- Carries an optical code disc on a wrist motor's shaft, at up to 3,030 rpm.
- Datum: the shaft's end face, on its axis. Depths count down from it.
- Shaft: 14.96 mm, with a keyway 4 mm wide and 0.7 mm deep that runs out at the end. Only 0.8 mm of wall lies under the keyway.
- Disc: 32 mm across, 18 mm bore, 0.6 mm thick, glued on; its underside is 1 mm deep.
- Circuit board: top 7.4 mm deep, with an 18 mm hole round the shaft.
- Optical read head: a fork round the disc's edge, fitted after the hub. It reaches in to 12 mm from the axis; its lower jaw lies 1.6 to 4.4 mm deep.
- A magnet ring that turns at another speed starts 0.5 mm above the datum.
- The hub goes on after the board and must come off for a change of board.
- 9,000 a year.

The disc has to run true, so bore, disc seat and pilot are turned in one piece of 6061 tube. The pilot is 17.96 mm for the disc's 18 mm bore. It ends flush with the shaft, above the disc and 0.5 mm below the magnet ring.

The body is 23 mm across. That gives the disc a ledge 2.5 mm wide for glue, and leaves 4 mm of wall for an M3 thread. The read head's fork is 0.5 mm away, so the body can't be much wider. The body is 5.5 mm high: the thread keeps over 1 mm of metal above and below, and the foot clears the board by 0.9 mm.

One set screw enters from the side and stands in the keyway, so the hub can't creep round the shaft. The shaft's wall is thin there, so the screw gets threadlocker and only 0.15 Nm.

CAD program (FreeCAD, mm):

```python
"""Small encoder hub. z runs up along the shaft's axis; the shaft's end face, the datum, is at z = 21."""

from math import hypot

import FreeCAD as App
import Part
from FreeCAD import Vector

SLIP = 0.02
HUB_Z = 14.5
HUB_SCREW_Z = 17.2
DISC_Z = 20
SHAFT_TOP = 21

end_r = 7.5


def broken(corners):
    """A lathe profile of (r, z) points; a third number breaks that corner by so much."""
    points = []
    for k, (r, z, *edge) in enumerate(corners):
        if not edge:
            points.append((r, z))
            continue
        for other in (corners[k - 1], corners[(k + 1) % len(corners)]):
            share = edge[0] / hypot(other[0] - r, other[1] - z)
            points.append((r + (other[0] - r) * share, z + (other[1] - z) * share))
    return points


def spin(corners):
    """Revolves a lathe profile about z."""
    points = [Vector(r, 0, z) for r, z in broken(corners)]
    profile = Part.Face(Part.makePolygon(points + points[:1]))
    return profile.revolve(Vector(0, 0, 0), Vector(0, 0, 1), 360)


encoder_hub_profile = [
    (end_r, HUB_Z, 0.3), (end_r + 4, HUB_Z, 0.3), (end_r + 4, DISC_Z), (end_r + 1.5 - SLIP, DISC_Z), (end_r + 1.5 - SLIP, SHAFT_TOP, 0.3),
    (end_r, SHAFT_TOP)]

hub = spin(encoder_hub_profile)
hub = hub.cut(Part.makeCylinder(3 / 2, 5, Vector(-(end_r + 4), 0, HUB_SCREW_Z), Vector(1, 0, 0)))

result = hub
Part.show(result)
```
